This is the bladed wheel of a household fan, turning at about 1,250 rpm, clockwise seen from the front, on a motor of 50 W input. It blows forward. Heights run forward along the shaft from the plane where the guard halves meet.

The shaft is 8 mm in diameter. A 3 mm cross pin, 16 mm long, sits at 1.5 mm and gives the drive. A screwed cap presses on the hub's front at 34 mm with a ring 8 to 16 mm across, and pushes the hub back against the pin. The owner takes cap and wheel off by hand for washing.

Keep at least 8 mm from the guard. Behind, its inside is a cone, 68 mm back at 62 mm radius and 36 mm back at 166 mm radius, which then curves into a wall of about 188 mm radius. A nut on the axis, 52 mm across, comes to 53 mm behind the plane. In front, the guard is at 46 mm or more out to 150 mm radius. Sweep at least 300 mm. 200,000 a year.

I mould the wheel in one piece of PP, which is light and takes knocks in the sink. It has three blades, 348 mm across the tips. Each lies within 101° of its 120°, so none hides another along the shaft and the mould opens straight.

The blades follow a helicoid that advances 220 mm a turn. That sets them at about 41° by the hub and 11° at the tip, where the speed is higher. They thin from about 2.5 mm at the root to 1.8 mm at the tip. The nearest point to the rear guard is about 10 mm away.

The hub is an 80 mm cup, 68 mm long. Its front is 2.2 mm thick. Its side is 1.9 mm thick, and 2.2 to 3.6 mm behind the blades, where the draft runs the other way. Inside, six ribs support a 14 mm boss with an 8.15 mm bore. A 3.2 mm slot across the back of the boss drops over the pin. Even if all 50 W became torque, 0.38 N·m, each side of the slot would take only about 35 N.

The part in FreeCAD (millimetres):

```python
"""Impeller."""

import FreeCAD as App
import Part
from FreeCAD import Vector
from math import cos, radians, sin, tan

DRAFT = 0.6
SHAFT_D = 8
HUB_R = 40
HUB_HALF = 34
HUB_WALL = 2.2
HUB_BOSS = -2
PIN_Z = 1.5
BLADE_LEAD, PAD = 220, (-47.5, 50.5)  # advance in one turn, and angles of a blade's root
BLADE = [(38, -47), (80, -48), (112, -50), (136, -50.5), (153, -47), (163, -41), (169, -32), (173, -19),
         (174, -7), (173, 3), (167, 13), (154, 21), (134, 28), (105, 35), (78, 42), (38, 50)]  # radius, angle


def polar(r, angle):
    return r * cos(radians(angle)), r * sin(radians(angle))


def cone(r0, r1, z0, z1):
    """A round body about Z, of radius r0 at z0 and r1 at z1."""
    body = Part.makeCone(r0, r1, z1 - z0, Vector(0, 0, z0), Vector(0, 0, 1))
    return body.rotated(Vector(0, 0, 0), Vector(0, 0, 1), 180)  # seam at -X, clear of the first pad


def round_top(body, radius):
    """Fillet the rim of the top face."""
    top = max(body.Faces, key=lambda face: face.CenterOfMass.z)
    return body.makeFillet(radius, top.Edges)


def drafted_block(length, width, height):
    """A block centred on Z, full size at z = 0 and narrowing by DRAFT up or down to height."""
    x, y, d = length / 2, width / 2, abs(height) * tan(radians(DRAFT))
    block = Part.makeWedge(-x, 0, -y, -y + d, -x + d, x, abs(height), y, y - d, x - d)
    return block.rotated(Vector(0, 0, 0), Vector(1, 0, 0), 90 if height > 0 else -90)


def screw_face(below, above, angles=(-54, 54)):
    """A slab along the blades' helicoid; below and above are its reach at the hub and at the tip."""
    sections = []
    for angle in (angles[0] + (angles[1] - angles[0]) * k / 8 for k in range(9)):
        z = BLADE_LEAD * angle / 360
        corners = ((HUB_R - 6, z - below[0]), (190, z - below[1]), (190, z + above[1]), (HUB_R - 6, z + above[0]))
        sections.append(Part.makePolygon([Vector(*polar(r, angle), h) for r, h in corners], True))
    return Part.makeLoft(sections, True, False, False, 8)


def blade_plan():
    z = -HUB_HALF - 1
    points = [Vector(*polar(*p), z) for p in BLADE]
    outline = Part.BSplineCurve()
    outline.interpolate(points)
    root = Part.Arc(points[-1], Vector(BLADE[0][0], 0, z), points[0])
    wire = Part.Wire([outline.toShape(), root.toShape()])
    return Part.Face(wire).extrude(Vector(0, 0, 2 * HUB_HALF + 2))


r, h, w = HUB_R, HUB_HALF, HUB_WALL
slope = tan(radians(DRAFT))
blade = screw_face((1.7, 0.8), (1.7, 0.8)).common(blade_plan())
pad = screw_face((2 * h, 2 * h), (0, 0), PAD).common(
    cone(r + 0.3, r + 0.3 + 2 * h * slope, -h, h)
)  # the hub's draft behind a blade

impeller = round_top(cone(r, r - 0.7, -h, h), 2)
for part in (pad, blade):
    for angle in (0, 120, 240):
        impeller = impeller.fuse(part.rotated(Vector(0, 0, 0), Vector(0, 0, 1), angle))

cavity = round_top(cone(r - w + 0.3, r - w - 0.4, -h, h - w), 1)
boss = cone(7, 7 + (h - 1 - HUB_BOSS) * slope, HUB_BOSS, h - 1)
rib = drafted_block(r - 7.5, 2, -19).translated(Vector((r + 4.5) / 2, 0, h - 1))
ribs = [rib.rotated(Vector(0, 0, 0), Vector(0, 0, 1), 60 * k) for k in range(6)]
impeller = impeller.cut(cavity).fuse(boss).multiFuse(ribs)

# 8 mm shaft and its cross pin
shaft = Part.makeCylinder((SHAFT_D + 0.15) / 2, h - HUB_BOSS, Vector(0, 0, HUB_BOSS))
cross_pin = drafted_block(18, 3.2, PIN_Z + 1.5 - HUB_BOSS).translated(Vector(0, 0, HUB_BOSS))
impeller = impeller.cut(shaft).cut(cross_pin)

result = impeller.removeSplitter()
Part.show(result)
```
